- Top plate of a tracked mower's chassis. 150 a year.
- x from the centre line, left positive; y rearward.
- Welds to side walls (outer faces x ±200), a bulkhead at y 1196, and skirts under its edge (outer faces x ±338, y 1770 to 2020).
- In front, hood tabs weld to its edges at x ±251.5, y 918, and coupler brackets rise past it beyond x ±268, back to y 1084.
- Engine and pumps are lowered through it: x ±180, from y 1253 to beyond 2060; cylinders reach ±230 within y 1779 to 1931.
- M6 fixings, with no access below: (0, 1150), (150, 1150), (300, 1150), (205, 1514), (310, 1514), (−215, 1325), (−285, 1325), (−327, 1400), (−327, 1500), (−260, 1144), (−260, 1300), (±210, 1541.5), (±210, 1738.5), (−118, 951.5), (−118, 1128.5), (14, 940), (186, 940), (14, 1060), (186, 1060), (300, 1838), (300, 1922), (305, 1738), (305, 1810), (±318, 1965).
- Electric leads pass near (±60, 1133); an oil drain plug at (270, 1400), in a 40 mm boss that hangs through the plate, is used from below.
- Heaviest load: 29 kg oil tank, 3 g.

Engine and pumps decide the shape. The plate is a U: a full width in front, back to y 1240, and two ledges beside an opening 372 mm wide, which leaves 6 mm a side for the 360 mm pack. Notches out to x ±262 let the cylinders past. Ahead of y 1125 the plate narrows to 503 mm, to meet the hood tabs and to pass each coupler bracket with 16.5 mm to spare.

I cut it from 6 mm S355 by laser. Six millimetres give an M6 thread its full diameter in depth, so all 27 fixings are tapped in the plate and no nut has to be held below. Three of them lie too near the left wall for a continuous weld: the hole at (205, 1514) begins 2 mm outside it, and those at (186, 940) and (186, 1060) end 3 mm inside it. A fillet with 4 mm legs would run 1 to 2 mm into their threads. So on that side of the wall I stop it 15 mm short of each hole, and weld past the hole on the wall's other face, where the plate stands out at least 6 mm. The ledges reach 138 mm outside the walls. Half the oil tank at 3 g, 110 mm out and spread over 300 mm of ledge, gives about 26 MPa.

Two 70 × 40 mm windows pass the leads, and a 60 mm hole lets the drain plug's boss through, with 10 mm to spare all round. Corners are rounded. The plate is too large to tumble, so its edges are broken by a cutter on both faces before welding.

The part in build123d (millimetres):

```python
"""Deck. The origin lies on the centre line at the brief's y 1470, on the plate's underside; z runs up."""

import math
from build123d import *

TUB = (1470, 300)
DECK_T = 6
ENGINE_BAY = (1770, 1940)
DECK_HALF = [(251.5, 868, 45), (251.5, 1125, 15), (338, 1125, 30), (338, 2055, 40), (186, 2055, 10), (186, ENGINE_BAY[1], 10), (262, ENGINE_BAY[1], 20),
             (262, ENGINE_BAY[0], 20), (186, ENGINE_BAY[0], 10), (186, 1240, 30)]
DECK_WAYS = [(x, 1133, 70, 40) for x in (60, -60)]
DECK_WAY_R = 15
OIL_BOLTS = [(0, 1150), (150, 1150), (300, 1150), (205, 1514), (310, 1514)]
OIL_DRAIN = (270, 1400)
DRAIN_WAY = 60  # the drain looks through the deck outside the tub; with the track spread, the oil falls clear into a can
EXPANSION = (-260, 1222)
EXPANSION_HOLES = (-78, 78)
FUEL_Y = 1640
FUEL_SIZE = (660, 150, 155)
STRAP_T = 3
STRAP_FOOT = 32
FUEL_STRAP_X = 210
COOLER_BOLTS = [(-215, 1325), (-285, 1325), (-327, 1400), (-327, 1500)]
BATTERY = (-118, 1040)
BATTERY_SIZE = (195, 130, 155)
BOX = (100, 1000)
BOX_BOLTS, LID_BOLTS = ([(j * 86, k * y) for j in (-1, 1) for k in (-1, 1)] for y in (60, 91))
ISOLATOR, ISOLATOR_HOLES = (300, 1880), (-42, 42)
FUSE_BOX = (305, 1774)
FUSE_BOX_HOLES = (-36, 36)
BOW_Y = 1965
BOW_X = 280
BOW_FOOT = 52


def plan(datum, z=0):
    """The level plane on which (x, y) are drawn."""
    return Plane(origin=(-datum[0], -datum[1], z), x_dir=(1, 0, 0), z_dir=(0, 0, 1))


def both_halves(half):
    return [*half, *((-c[0], *c[1:]) for c in reversed(half))]


def corner_face(corners, chamfered=False):
    """A polygon whose corners are rounded, or chamfered, by their third figure."""
    points, runs = [Vector(c[0], c[1]) for c in corners], []
    for k, corner in enumerate(corners):
        here, size = points[k], corner[2] if len(corner) > 2 else 0
        back, on = (points[k - 1] - here).normalized(), (points[(k + 1) % len(points)] - here).normalized()
        half = math.radians(back.get_angle(on)) / 2
        reach = size if chamfered else size / math.tan(half)
        crown = here + (back + on).normalized() * (size / math.sin(half) - size) if size else here
        runs.append((here + back * reach, crown, here + on * reach))
    edges = []
    for (start, crown, end), following in zip(runs, runs[1:] + runs[:1]):
        if (end - start).length > 1e-6:
            edges.append(Edge.make_line(start, end) if chamfered else Edge.make_three_point_arc(start, crown, end))
        if (following[0] - end).length > 1e-6:
            edges.append(Edge.make_line(end, following[0]))
    return Face(Wire(edges))


def contour(corners, mode=Mode.ADD):
    add(corner_face(corners), mode=mode)


def holes(diameter, spots):
    with Locations(*spots):
        Circle(diameter / 2, mode=Mode.SUBTRACT)


def windows(openings, radius, mode=Mode.SUBTRACT):
    for u, v, width, height in openings:
        with Locations((u, v)):
            RectangleRounded(width, height, radius, mode=mode)


def strap_half(size):
    return size[1] / 2 + STRAP_T + 0.5


def strap_holes(size):
    return [k * (strap_half(size) + STRAP_FOOT - 12) for k in (-1, 1)]


DECK_BOLTS = {
    "oil": OIL_BOLTS,
    "cooler": COOLER_BOLTS,
    "expansion": [(EXPANSION[0], EXPANSION[1] + y) for y in EXPANSION_HOLES],
    "fuel": [(k * FUEL_STRAP_X, FUEL_Y + y) for k in (-1, 1) for y in strap_holes(FUEL_SIZE)],
    "battery": [(BATTERY[0], BATTERY[1] + y) for y in strap_holes(BATTERY_SIZE)],
    "box": [(BOX[0] + x, BOX[1] + y) for x, y in BOX_BOLTS],
    "isolator": [(ISOLATOR[0], ISOLATOR[1] + y) for y in ISOLATOR_HOLES],
    "fuses": [(FUSE_BOX[0], FUSE_BOX[1] + y) for y in FUSE_BOX_HOLES],
    "bow": [(k * (BOW_X + BOW_FOOT - 14), BOW_Y) for k in (-1, 1)],
}

with BuildPart() as part:
    with BuildSketch(plan((0, TUB[0]))):
        contour(both_halves(DECK_HALF))
        windows(DECK_WAYS, DECK_WAY_R)
        holes(6, [spot for spots in DECK_BOLTS.values() for spot in spots])  # tapped M6; beside those at x 186 and 205 the wall is welded on its other face only
        holes(DRAIN_WAY, [OIL_DRAIN])
    extrude(amount=DECK_T)

result = part.part
```
